Inside a hollow joint motor, this part joins the magnet ring to the reducer's input and carries brake disc and encoder ring. A cable sleeve, 28 mm across, runs through it and turns only with the joint.

Positions from the reducer's back:
- Reducer input: face at 3 mm, 64 across, with a centring recess 33 × 2 deep and six M3 on 57.
- Magnet ring: bore 40, from 14 to 36 mm, bonded on.
- Windings start at 11 mm and reach in to 53.6 mm diameter; the M3 heads must stay clear.
- Ball bearing: bore 35, width 7, starting at 41 mm.
- Brake disc: bore 35 with one flat 16.5 mm from the axis, between 51 and 63 mm.
- Encoder ring: bore 33, 5.5 wide, starting at 68.5 mm, held by set screws.
- 3000 rpm; peak torque 3.5 N m.
- Two per arm, 600 a year.

Five parts must run true on one axis, so the shaft is turned with seats that step down from the reducer: 40 for the magnets, 35 for bearing and brake, 33 for the encoder ring. These four go on from the same end: the bearing is pressed on, the others slide. C45 holds the bearing fit and the thin walls.

The bore is 29 mm, which leaves 0.5 mm round the sleeve. At the encoder the wall is 2 mm. Even a plain 33 × 29 tube would see only about 1.2 N/mm² at 3.5 N m, so stiffness and fits decide the sizes.

A flange 64 mm across and 4 mm thick takes the six M3 screws. Their heads end at 10 mm, 1 mm short of the windings. A 45 mm shoulder stops the magnet ring at 14 mm.

One milled flat drives the brake disc. It runs out over the encoder's smaller seat with only 0.015 mm to spare, so the cutter may graze that seat; once deburred, a graze does no harm.

CAD program (CadQuery, mm):

```python
"""Rotor shaft 400 W."""

import cadquery as cq

LEAD_IN = 0.5  # chamfer of bores and spigots
PLAY = 0.03  # taken off a spigot
CLEAR = {3: 3.4, 4: 4.5, 5: 5.5, 6: 6.6, 8: 9, 10: 11}

MAIN_BORE = 29  # J1 and J2, cycloidal
INPUT_BOLTS = 6
STACK_400W = 18
ROTOR_BORE = 40
STACK_START = 16
CAN_FLOOR = 9
CAN_TAIL = 16
INPUT_D, INPUT_OUT, INPUT_CIRCLE, INPUT_PILOT, SHAFT_FLANGE_T = 64, 3, 57, 33, 4
MOTOR_BEARING = (35, 47, 7)  # 6807
SHAFT_FLAT = 16.5  # from the axis: it drives the brake disc
BRAKE_T = 18
ENCODER_T = 9
CODE_BORE = 33
CODE_Z = 0.5
CODE_T = 5.5

stack = STACK_400W
can_length = STACK_START + stack + CAN_TAIL
flat_start = can_length - 0.5

d, _, width = MOTOR_BEARING
seat, step, back = can_length - CAN_FLOOR, can_length + BRAKE_T + CODE_Z, INPUT_OUT + SHAFT_FLANGE_T
pilot, rotor, stop, code, end = INPUT_PILOT - PLAY, ROTOR_BORE - 0.04, STACK_START - 2, CODE_BORE - PLAY, step + CODE_T + LEAD_IN

# (diameter, z) points
outside = [
    (pilot - 1, INPUT_OUT - 1.8), (pilot, INPUT_OUT - 1.3), (pilot, INPUT_OUT),
    (INPUT_D - 1, INPUT_OUT), (INPUT_D, INPUT_OUT + 0.5), (INPUT_D, back - 0.5), (INPUT_D - 1, back),
    (ROTOR_BORE + 5, back), (ROTOR_BORE + 5, stop),
    (rotor, stop), (rotor, seat - LEAD_IN), (rotor - 1, seat),
    (d + 0.01, seat), (d + 0.01, seat + width), (d - 0.05, seat + width + 0.5), (d - 0.05, step),
    (code, step), (code, end - LEAD_IN), (code - 1, end),
]
inside = [(MAIN_BORE, INPUT_OUT - 1.8), (MAIN_BORE, end - LEAD_IN), (MAIN_BORE + 1, end)]

shaft = (
    cq.Workplane("XZ")
    .polyline([(dia / 2, z) for dia, z in outside + inside[::-1]])
    .close()
    .revolve(360, (0, 0, 0), (0, 1, 0))
)

bolt_holes = (
    cq.Workplane("XY", origin=(0, 0, INPUT_OUT))
    .polarArray(INPUT_CIRCLE / 2, 180 / INPUT_BOLTS, 360, INPUT_BOLTS)
    .circle(CLEAR[3] / 2)
    .extrude(SHAFT_FLANGE_T + 0.5)
)

flat = (
    cq.Workplane("XY", origin=(SHAFT_FLAT, 0, flat_start))
    .box(4, 20, BRAKE_T + ENCODER_T, centered=(False, True, False))
)

result = shaft.cut(bolt_holes).cut(flat)
```
